A plated steel column, 49.9 mm across, turns upright in a cast foot. A hand lever locks it by pulling two pieces towards each other in a cross bore beside the column. This is the far piece, into which the lever's stud screws.

- The cross bore is 20 mm, open at both ends; its axis is horizontal and passes 31 mm from the column's axis.
- Lengths count along the bore from the column's middle plane. The opposite piece ends 5 mm short of that plane.
- The M10 stud lies on the bore's axis and reaches 24 mm past the plane on this side.
- 100 N on the 78 mm lever must hold 100 N m on the column.
- The piece may not turn with the stud, nor score the plating.
- 400 a year.

Pulled along its bore, the piece has to press sideways on the column, so I make it a wedge: a 19.94 mm cylinder with a hollow of 25 mm radius milled across its inner end. The hollow fits the column, and that also keeps the piece from turning with the stud.

The lever gives 7.8 N m, about 3.9 kN in an M10 stud. The hollow touches at roughly 22 degrees, and the wedge rubs on the column and in its bore as it is drawn in. At a friction of 0.1 each wedge so presses with 3.9 / (sin 22° + 0.2 cos 22°) = 7.0 kN. Two wedges and the foot's bore opposite, 27 kN in all at 25 mm radius, hold about 67 N m. That is a third short of the 100 N m. Before the lock is made, a thrust ball bearing 51100, 10 x 24 x 9 mm, must go under the lever's hub, and the stud must grow from 50 to 60 mm, to reach 25 mm past the plane. The lever then works against the thread alone, which at a friction of 0.15 takes 1.02 N m for each kN: 100 N on the same 78 mm pulls with 7.6 kN and holds about 130 N m.

Brass is softer than the plating and turns quickly from bar. The body runs from 5 to 26 mm, which leaves a 10 mm gap between the pair to close up, and the M10 thread goes right through, with 19 mm of it engaged.

The model, in FreeCAD:

```python
"""Cotter nut."""

import FreeCAD as App
import Part
from FreeCAD import Vector

Y = Vector(0, 1, 0)
Z = Vector(0, 0, 1)
TUBE_STOCK = 50
COTTER_D = 20
COTTER_X = -31
COTTER_GAP = 10
COTTER_L = 21

bore = 10
edge = 0.5

# Half section of the turned piece; every corner has a lead-in chamfer
r_in = bore / 2
r_out = (COTTER_D - 0.06) / 2
start = COTTER_GAP / 2
end = start + COTTER_L
points = [
    Vector(r_out - edge, 0, start),
    Vector(r_out, 0, start + edge),
    Vector(r_out, 0, end - edge),
    Vector(r_out - edge, 0, end),
    Vector(r_in + edge, 0, end),
    Vector(r_in, 0, end - edge),
    Vector(r_in, 0, start + edge),
    Vector(r_in + edge, 0, start),
]
half = Part.Face(Part.makePolygon(points + points[:1]))
wedge = half.revolve(Vector(0, 0, 0), Z, 360)

tube = Part.makeCylinder(TUBE_STOCK / 2, 2 * COTTER_D, Vector(-COTTER_X, -COTTER_D, 0), Y)
wedge = wedge.cut(tube)

result = wedge
Part.show(result)
```
